A toy car looks for walls with an infrared emitter and a receiver behind a dark window, and this piece must keep the emitter's light from reaching the receiver inside the car. Both optics stand on a circuit board, 6 mm apart. Each is 3 mm across and 5.2 mm tall, with a domed tip and a 3.8 mm flange, 1 mm high, at its foot. The window's curved inner face is about 7.5 mm from the board in front of them and slopes back toward the roof. The shell's opening is 16 mm wide. The board stands in slots below the optics, and its play there lets it lean back about 0.3 mm at their height. Positions vary by a few tenths from car to car, and nothing may rattle. 200,000 a year.

Light leaks through any gap at the window, and the gap varies by tenths, so the piece has to be soft and pressed against it. Black silicone of Shore A 50 blocks the light and takes up the difference. It is pressed in a mould.

The block is 12 x 6 mm at the board, with round ends and 1° of draft. Its front follows the window's curve and stands 0.6 mm into it, to give each optic a closed tube. With 0.2 mm it would be too little: the board can lean back 0.3 mm, which would open a gap of about 0.1 mm at the window and let light across. The 0.6 mm leaves 0.3 mm for the spread of the other parts.

The bores are 2.95 mm, slightly under the optics, and hold the piece on them without glue. Pockets 3.9 mm across clear the flanges. Ahead of the optics the tubes widen toward the window, so that they cut off less of the beam.

At least 2 mm of silicone stays between the two tubes, and about 1 mm outside them.

CAD program (build123d, mm):

```python
"""Baffle. A soft boot that presses on the window (the visor), so that emitter and receiver each have a tube of their own.

It is drawn standing on the board, with its origin midway between the optics: z runs forward to the window, x to the car's left, y up.
The body's skin, which shapes its front, is drawn in the car's frame: origin in the middle of the wheels' axle, x toward the tail, z up.
"""

import functools
import math
from bisect import bisect
from itertools import accumulate
from build123d import *

draft, least_draft = 1, 0.6
nose, rump, roof, belly = -51.5, 22.5, 25.4, -17.6
brow, chin, haunch, hip = 35, 28, 24, 27        # lengths of the four round corners, seen from the side
fullness = 2.2
sole, sole_blend = 2, 0.6       # the belly is flattened this far above the floor
girth = 17.3                    # half width of the egg, before its flanks are cut flat
split_z = 5.5                   # a closed shell can't leave its mould, so it is parted here
visor_t = 1.1
panel_front, panel_rear, panel_z, panel_r = -30, -2, 4.3, 12.4
tyre_r = 18
roller_x = -40
roller_z = -13.7
roller_r = 6.25
sensor_x = -42.6
eye_y = 3
eye_z = 8.9
led_d = 3
led_flange_d = 3.8
led_l = 5.2
baffle_w = 6
baffle_mouth = 4
baffle_squeeze = 0.6            # the board can lean back 0.3 in its slots; the rest is for the spread of the other parts
pitch = math.degrees(math.asin((roller_r - tyre_r) / math.hypot(roller_x, roller_z)) + math.atan2(-roller_z, -roller_x))
eye_plane = Plane((sensor_x, 0, eye_z), x_dir=(0, -1, 0), z_dir=(-1, 0, 0))
BASE = (Align.CENTER, Align.CENTER, Align.MIN)
CUT = Mode.SUBTRACT


def rod(root, tip, d, taper=0, mode=Mode.ADD):
    """A boss, pin or hole from root to tip; it is d across at the tip and widens toward the root."""
    way = Vector(tip) - Vector(root)
    with Locations(Plane(origin=root, z_dir=way)):
        if taper:
            Cone(d / 2 + way.length * math.tan(math.radians(taper)), d / 2, way.length, align=BASE, mode=mode)
        else:
            Cylinder(d / 2, way.length, align=BASE, mode=mode)


def post(x, y, root, tip, d, taper=least_draft, mode=Mode.ADD):
    rod((x, y, root), (x, y, tip), d, taper, mode)


def slot(x, y, length, width, root, tip, angle=0, taper=0, mode=Mode.ADD):
    """A round-ended prism along z, which has these sizes at its root."""
    with BuildSketch(Plane.XY.offset(root)) as shape:
        with Locations((x, y)):
            SlotOverall(length, width, rotation=angle)
    extrude(shape.sketch, tip - root, taper=taper, mode=mode)


def side_outline(y, swell, inset):
    """The outline seen from the side at y; swell runs from 0 at the flank to 1 in the middle."""
    mix = lambda outer, middle: outer + (middle - outer) * swell
    r = panel_r - 0.8
    front, rear = mix(panel_front - r, nose) + inset, mix(panel_rear + r, rump) - inset
    level, power, fine = mix(panel_z, split_z), 2 / mix(2, fullness), []
    for k, (end, way, length, height) in enumerate(((rear, 1, hip, belly), (rear, 1, haunch, roof), (front, -1, brow, roof), (front, -1, chin, belly))):
        a, b = mix(r, length) - inset, mix(r, abs(height - split_z)) - inset
        for t in (math.radians(90 * (k - 1) + step) for step in range(91)):
            x, z = end - way * a * (1 - abs(math.cos(t)) ** power), level + math.copysign(b * abs(math.sin(t)) ** power, height)
            lowest = sole - tyre_r + inset + x * math.tan(math.radians(pitch))
            fine.append(Vector(x, y, (z + lowest + math.hypot(z - lowest, sole_blend)) / 2))
    fine.append(fine[0])
    run = [0, *accumulate((q - p).length for p, q in zip(fine, fine[1:]))]
    spots = [(bisect(run, s := run[-1] * k / 36) - 1, s) for k in range(36)]
    points = [fine[i] + (fine[i + 1] - fine[i]) * ((s - run[i]) / (run[i + 1] - run[i])) for i, s in spots]
    return Wire([Edge.make_spline(points, periodic=True, parameters=list(range(37)))])


@functools.cache
def skin(depth=0):
    """The body as one solid, or what lies that deep under its surface."""
    last, bulge, sections = math.radians(84), 11, []
    for t in (last * k / 6 for k in range(-6, 7)):
        normal = Vector(girth * math.cos(t), bulge * math.sin(t)).normalized()
        swell = (math.cos(t) - math.cos(last)) / (1 - math.cos(last))
        sections.append(side_outline(girth * math.sin(t) - depth * normal.Y, swell, depth * normal.X))
    return Solid.make_loft(sections)


reach = sensor_x - nose
with BuildPart() as baffle:
    slot(0, 0, 2 * eye_y + baffle_w, baffle_w, 0, reach, taper=draft)
    add(skin(visor_t - baffle_squeeze).moved(eye_plane.location.inverse()), mode=Mode.INTERSECT)
    for x in (-eye_y, eye_y):
        post(x, 0, 0, led_l, led_d - 0.05, 0, CUT)
        post(x, 0, 0, 1.1, led_flange_d + 0.1, 0, CUT)
        with Locations((x, 0, led_l - 1.4)):
            Cone((led_d - 0.05) / 2, baffle_mouth / 2, reach - led_l + 1.4, align=BASE, mode=CUT)

result = baffle.part
```
